The inner half of a toy robot's arm turns in a 12 mm bush at z -10.2 to -4.2 mm (z outward from the seam with the outer half, x up the arm from the axis) and is driven by two opposite V grooves, which lie up and down the arm, are 2.2 mm deep and 90° wide at their top at z -11, and start 3.7 mm from the axis, below a 4.8 mm stem; a 6.7 mm spring under an 8 mm washer at z 3.8 presses it in, its foot at z -9.1. A socket face of 11 mm radius lies at z -4.4, and from it a fixed lug, 8.2 to 10.6 mm from the axis, 36° wide and straight down the arm at mid-swing, reaches z -0.3 and must stop the arm 5° beyond its swing of -20° to 90°. The outer half is an oval of 58.5 × 34 mm centred at x -17, with 6.5 mm pegs at x -15.5 and -33 reaching z -1.4, and must come off for service; a hand presses 19 N inward at the tip, and 20,000 are made yearly.

Bearing, overload cam, end stop and half of the arm's skin all meet within a few millimetres of the axis. One ABS moulding that opens along the axis can hold them all.

The hub is about 11.8 mm across, for a running fit in the bush, and ends in two ridges for the V grooves. Its bore takes the spring, which leaves a wall of about 2.4 mm. The tip load bends it with 19 × 46 = 870 N·mm over 143 mm³, or 6 MPa. The hub's top stays 2.4 mm below the washer, so the ridges can climb out.

The lug runs in a curved groove of 156°: 110° of swing, 5° at each end and the lug's own 36°. It stands 3.7 mm deep in the groove, so it still engages when the cam lifts the arm by 2 mm. Near the groove's two ends the arm's outline trims the outer wall of its cover. There too the wall leans inward toward the seam, by 0.7°, so that the mould's core draws off it: leaning the other way, it would undercut the core by 0.04 mm over 3 mm of height.

Two 6.4 mm sockets grip the outer half's pegs, and a 5 mm notch at the tip lets a blade prise it off.

CAD program (FreeCAD, mm):

```python
"""Inner paddle."""

import math
import FreeCAD as App
import Part
from FreeCAD import Vector

WALL = 2.2
DRAFT, PIN_DRAFT = 0.7, 0.55  # degrees: on bosses and ribs, and on long pins and walls
LIP_H, LIP_W, LIP_PLAY = 1.2, WALL / 2, 0.1  # half lap at the seams
LEAD_IN = 0.4
WASHER_D = 8
ARM_RANGE = (-20, 90)
SOCKET_R = 11
BUSH_BORE = 12
BUSH_D = 14
JOURNAL_PLAY = 0.14
END_PLAY = 0.2
PADDLE_L, PADDLE_W, PADDLE_N, PADDLE_OUT, PADDLE_IN, PADDLE_RIM, PADDLE_DROP = 58.5, 34, 2.15, 11.8, 4, (8.5, 5.5), 17  # the rim is rounded wider at the ends than at the sides
PADDLE_BELLY, PADDLE_TILT, HOLLOW_SLOPE = 5.6, -2.5, 14  # the inner face: its depth at the middle, its lean, which deepens it toward the tip, and the flank of its hollow for the socket
DISH_L, DISH_W, DISH_DEPTH, DISH_X = 20, 15, 0.7, -27.5
PEG_D = 6.4
PEG_XS = (-15.5, -33)
PEG_Z = 1.6
NOTCH_W = 5
NOTCH_H = 1
ARM_STOP_R, ARM_STOP_HALF, ARM_STOP_Z, GROOVE_WALL = (8.2, 10.6), 18, -0.3, 1.4  # a lug on the mount runs in a curved groove of the paddle, and stays in it when the saver lifts the paddle
SHAFT_TOP = 3.8
STEM_D = 4.8
CAM_TOP, CAM_RISE, CAM_HALF, CAM_R, CAM_RELIEF = -11, 2.2, 45, 3.9, 0.2
SPRING_D = 6.7
SPRING_SEAT = -9.1
HUB_TOP = SHAFT_TOP - CAM_RISE - END_PLAY
STOP_MARGIN = 5
BACK = Vector(0, 1, 0)


def across(middle, width):
    return middle - width / 2, middle + width / 2


def polar(r, angle):
    return r * math.cos(math.radians(angle)), r * math.sin(math.radians(angle))


def post(x, y, z0, z1, d, draft=0.0):
    """A pin, boss or hole of diameter d at its start; it widens toward its end by the draft."""
    start, way = Vector(x, y, z0), Vector(0, 0, z1 - z0)
    if not draft:
        return Part.makeCylinder(d / 2, way.Length, start, way)
    return Part.makeCone(d / 2, d / 2 + way.Length * math.tan(math.radians(draft)), way.Length, start, way)


def mouth(x, y, z, way, d):
    """The lead-in of a hole of diameter d that runs from z in the direction way."""
    return post(x, y, z + way * LEAD_IN, z - way * 0.1, d - 0.02, 40)


def slab(xs, ys, zs):
    """A rib or pocket between those limits at the first z; it widens toward the second by the draft."""
    (a0, a1), (b0, b1) = sorted(xs), sorted(ys)
    grow = abs(zs[1] - zs[0]) * math.tan(math.radians(DRAFT))
    ends = []
    for z, g in zip(zs, (0, grow)):
        ring = [(a0 - g, b0 - g), (a1 + g, b0 - g), (a1 + g, b1 + g), (a0 - g, b1 + g), (a0 - g, b0 - g)]
        ends.append(Part.makePolygon([Vector(a, b, z) for a, b in ring]))
    return Part.makeLoft(ends, True, True)


def block(xs, ys, zs):
    return Part.makeBox(*(abs(b - a) for a, b in (xs, ys, zs)), Vector(min(xs), min(ys), min(zs)))


def sector(radii, angles, z0, z1):
    """A part of a ring between two radii and two angles at z0; it widens toward z1 by the draft."""
    ends = []
    for z, grow in ((z0, 0), (z1, abs(z1 - z0) * math.tan(math.radians(DRAFT)))):
        more = math.degrees(grow / radii[0])
        inner, outer = ([Vector(*polar(r, a), z) for a in (angles[0] - more, sum(angles) / 2, angles[1] + more)] for r in (radii[0] - grow, radii[1] + grow))
        sides = [Part.Arc(*inner), Part.LineSegment(inner[2], outer[2]), Part.Arc(*outer[::-1]), Part.LineSegment(outer[0], inner[0])]
        ends.append(Part.Wire([side.toShape() for side in sides]))
    return Part.makeLoft(ends, True, True)


def oval_point(angle, rx, ry, n, cy=0, egg=0):
    c, s = polar(1, angle)
    k = (abs(c) ** n + abs(s) ** n) ** (-1 / n)
    return rx * k * c, cy + ry * k * s - egg * (1 - (k * s) ** 2)


def loop(points):
    curve = Part.BSplineCurve()
    curve.interpolate(Points=points, PeriodicFlag=True, Parameters=[float(k) for k in range(len(points) + 1)])
    return Part.Wire([curve.toShape()])


def oval(z, *size):
    """A closed outline at z: half sizes rx and ry, fullness n (2 is an ellipse), middle at y = cy, widest line egg below it."""
    count = 48 if size[2] > 3 or size[0] > 50 else 24
    return loop([Vector(*oval_point(45 + 360 * k / count, *size), z) for k in range(count)])


def inset(row, by, z):
    return (z, row[1] - by, row[2] - by, *row[3:])


def prism(row, z0, z1, by=0.0):
    return Part.Face(oval(*inset(row, by, z0))).extrude(Vector(0, 0, z1 - z0))


def tapered(row, z0, z1, by, draft):
    """Like a prism, but it widens upward, toward greater z, by the draft."""
    return Part.makeLoft([oval(*inset(row, by - (z - z0) * math.tan(math.radians(draft)), z)) for z in (z0, z1)], True, True)


def skin(rows, wall=0.0, tilt=0.0):
    """A smooth body through rows (z, rx, ry, n, cy, egg), or the room a wall inside it; the first row keeps its level, and the last is tilted about y."""
    sections, up = [], math.copysign(1, rows[-1][0] - rows[0][0])
    for k, row in enumerate(rows):
        a, b = rows[max(k - 1, 0)], rows[min(k + 1, len(rows) - 1)]
        leans = [math.atan2(a[i] - b[i], abs(b[0] - a[0])) * bool(k) for i in (1, 2)]
        drop = wall * math.sin(sum(leans) / 2)
        ins = [wall * math.cos(t) + (wall * math.sin(t) - drop) * math.sin(t) / max(math.cos(t), 0.3) for t in leans]
        z = row[0] - up * drop
        section = oval(z, row[1] - ins[0], row[2] - ins[1], *row[3:])
        sections.append(section.rotated(Vector(0, 0, z), BACK, tilt * row[0] / rows[-1][0]) if tilt else section)
    return Part.makeLoft(sections, True, False, False, 8)


def quarter(last, count):
    """Steps (rise, tuck) from 0 to 1 along an elliptic arc that ends at the angle last and starts with a degree of draft."""
    steps = [polar(1, 1.5 + (last - 1.5) * k / count) for k in range(count + 1)]
    (c0, s0), (c1, s1) = steps[0], steps[-1]
    return [((s - s0) / (s1 - s0), (c0 - c) / (c0 - c1)) for c, s in steps]


def lens(row, height):
    z, rx, ry, n, cy, _ = row
    return skin([(z + height * (1 - k * k), rx * k, ry * k, n, cy, 0) for k in (1, 0.81, 0.62, 0.43, 0.24, 0.05)])


def tongue(row):
    """The inner half of a seam's lap, and the room inside it."""
    z = row[0]
    return prism(row, z - 0.3, z + LIP_H, (WALL + LIP_PLAY) / 2), prism(row, z - 0.4, z + 2 * LIP_H, WALL - 0.08)


def cam_flanks(inner, top):
    """What lies between the four helical flanks of the saver's two V grooves and the level top, from the radius inner outward."""
    rails = [Part.makeHelix(CAM_RISE * 360 / CAM_HALF, CAM_RISE + 0.5, r).Edges[0] for r in (inner, BUSH_D / 2)]
    flank = Part.makeRuledSurface(*rails).extrude(Vector(0, 0, 2 * CAM_RISE))
    flank = flank.translated(Vector(0, 0, CAM_TOP - CAM_RISE)).common(block((-9, 9), (-9, 9), (CAM_TOP - 2 * CAM_RISE, top)))
    flanks = []
    for side in (flank, flank.mirror(Vector(0, 0, 0), BACK)):
        flanks += [side, side.rotated(Vector(0, 0, 0), Vector(0, 0, 1), 180)]
    return flanks


PADDLE_SEAM = (0, PADDLE_L / 2, PADDLE_W / 2, PADDLE_N, 0, 0)
INNER_ROWS = [(-PADDLE_BELLY * rise, PADDLE_L / 2 - PADDLE_RIM[0] * tuck, PADDLE_W / 2 - PADDLE_RIM[1] * tuck, *PADDLE_SEAM[3:]) for rise, tuck in quarter(86, 7)]
HANG = Vector(-PADDLE_DROP, 0, 0)


def pry_notch():
    tip = -PADDLE_DROP - PADDLE_L / 2
    return slab((tip - 1, tip + LIP_W - 0.2), across(0, NOTCH_W), (-NOTCH_H, 0.01))


def stop_groove(more, z):
    """The way of the mount's lug, a stop's margin past each end of the range, from its floor down to z; its cover ends flush with the lip."""
    half = (ARM_RANGE[1] - ARM_RANGE[0]) / 2 + STOP_MARGIN + ARM_STOP_HALF + math.degrees(more / ARM_STOP_R[0])
    return sector((ARM_STOP_R[0] - 0.3 - more, ARM_STOP_R[1] + 0.3 + more), across(180, 2 * half), min(ARM_STOP_Z + 0.3 + more, LIP_H), z)


def inner_form(wall=0.0):
    """The paddle's inner half with its hollow for the socket, or the room a wall inside it."""
    r, z, (out, down) = SOCKET_R + 0.3, wall - PADDLE_IN, polar(PADDLE_W, HOLLOW_SLOPE)
    hollow = Part.makeCone(r + out, r, down, Vector(0, 0, z - down))
    return skin(INNER_ROWS, wall, tilt=PADDLE_TILT).translated(HANG).cut(hollow)


(lip, lip_room), room = tongue(PADDLE_SEAM), inner_form(WALL)
face = App.Placement(HANG + Vector(0, 0, -PADDLE_BELLY), App.Rotation(BACK, PADDLE_TILT))
floor, end, journal = WALL - PADDLE_IN, CAM_TOP + CAM_RELIEF, BUSH_BORE - JOURNAL_PLAY

# the hub runs in the shoulder bush, and ends in the saver's two ridges
hub = post(0, 0, end, floor, BUSH_D).multiFuse(cam_flanks(CAM_R, end)).removeSplitter()
hub = hub.common(post(0, 0, floor - 0.5, CAM_TOP - CAM_RISE + CAM_RELIEF, journal + 0.04, -PIN_DRAFT))

paddle = inner_form().fuse(lip.translated(HANG)).removeSplitter()
paddle = paddle.cut(room)
paddle = paddle.cut(lip_room.translated(HANG))
dish = lens((-0.2, DISH_L / 2 + 1.5, DISH_W / 2 + 1, 2, 0, 0), DISH_DEPTH + 0.2).translated(Vector(DISH_X + PADDLE_DROP, 0, 0))
paddle = paddle.cut(dish.transformed(face.toMatrix()))
paddle = paddle.multiFuse([
    hub,
    post(0, 0, HUB_TOP, floor - 0.5, SPRING_D + 3.3, DRAFT),
    slab((PEG_XS[0], -WASHER_D / 2 - 0.6), (-0.8, 0.8), (PEG_Z, floor - 0.5)),
]).removeSplitter()
groove_wall = stop_groove(GROOVE_WALL, floor - 0.5).common(tapered(PADDLE_SEAM, PEG_Z, -PADDLE_IN, WALL + 1, -DRAFT).translated(HANG))  # it stands off the lip, and narrows upward for the core
paddle = paddle.fuse(groove_wall).removeSplitter()
for x in PEG_XS:  # sockets
    limits = inner_form(0.8 * WALL).fuse(block((-50, 0), (-6, 6), (-1, PEG_Z + 1)))
    paddle = paddle.fuse(post(x, 0, PEG_Z, -PADDLE_OUT, PEG_D + 2.8, DRAFT).common(limits)).removeSplitter()
    paddle = paddle.cut([
        post(x, 0, floor, PEG_Z + 1, PEG_D),
        post(x, 0, floor + 0.1, -PADDLE_OUT, PEG_D - 1, -3).common(room),
        mouth(x, 0, PEG_Z, -1, PEG_D),
    ])
paddle = paddle.cut([
    post(0, 0, SPRING_SEAT, HUB_TOP + 1, SPRING_D + 0.25, PIN_DRAFT),
    post(0, 0, end - 0.1, 0, STEM_D + 0.3),
    mouth(0, 0, end, 1, STEM_D + 0.3),
])
paddle = paddle.cut([stop_groove(0, -PADDLE_IN - 1), pry_notch()])

result = paddle.removeSplitter()
Part.show(result)
```
